- Couples a valve's stem to its gate carriage inside the vacuum.
- Datum: stem axis, which the pin crosses at right angles.
- Stem: a fork 12 mm in diameter with a 5 mm cross hole.
- Carriage: a tongue 4 mm thick between the tines, also with a 5 mm hole.
- Load: 500 N across the pin, reversing at each cycle.
- It must come out by hand tools at service, and must not work loose.
- Room: 12 mm either side of the datum.
- Ultra-high vacuum, no grease, 150 °C bake.
- 400 pieces a year.

A press fit would hold, but would score the holes at every service. I use a slip fit instead: 4.95 mm in 5 mm holes, with a standard locking ring at each end.

The pin is turned from 304L bar in one chucking. Its middle is 12.2 mm long, 0.2 mm more than the fork. Outside it are two grooves, 4 mm in diameter and 0.8 mm wide, for DIN 6799 rings 0.7 mm thick. A 1.3 mm land beyond each groove keeps the ring on. The whole pin is 16.4 mm long and stays well inside the room.

Stress does not decide the diameter: in double shear it is 500 N / (2 x 19.2 mm²) = 13 MPa.

CAD program (CadQuery, mm):

```python
"""Coupling pin."""

import cadquery as cq

FORK_D = 12
COUPLING_D = 5
CLIP_GROOVE = 4
CLIP_T = 0.7
CLIP_LAND = 1.3
PLAY = 0.1
SLIP = 0.05
COUPLING_GRIP = FORK_D + 2 * PLAY
COUPLING_L = COUPLING_GRIP + 2 * (CLIP_T + PLAY + CLIP_LAND)


def turned(*steps, z=0):
    """A solid of (diameter, length) steps that rise from z."""
    profile = cq.Workplane("XZ").moveTo(0, z)
    for diameter, length in steps:
        profile = profile.lineTo(diameter / 2, z).lineTo(diameter / 2, z + length)
        z += length
    return profile.lineTo(0, z).close().revolve(360, (0, 0), (0, 1))


land, groove = (COUPLING_D - SLIP, CLIP_LAND), (CLIP_GROOVE, CLIP_T + PLAY)

result = turned(land, groove, (COUPLING_D - SLIP, COUPLING_GRIP), groove, land, z=-COUPLING_L / 2)
```
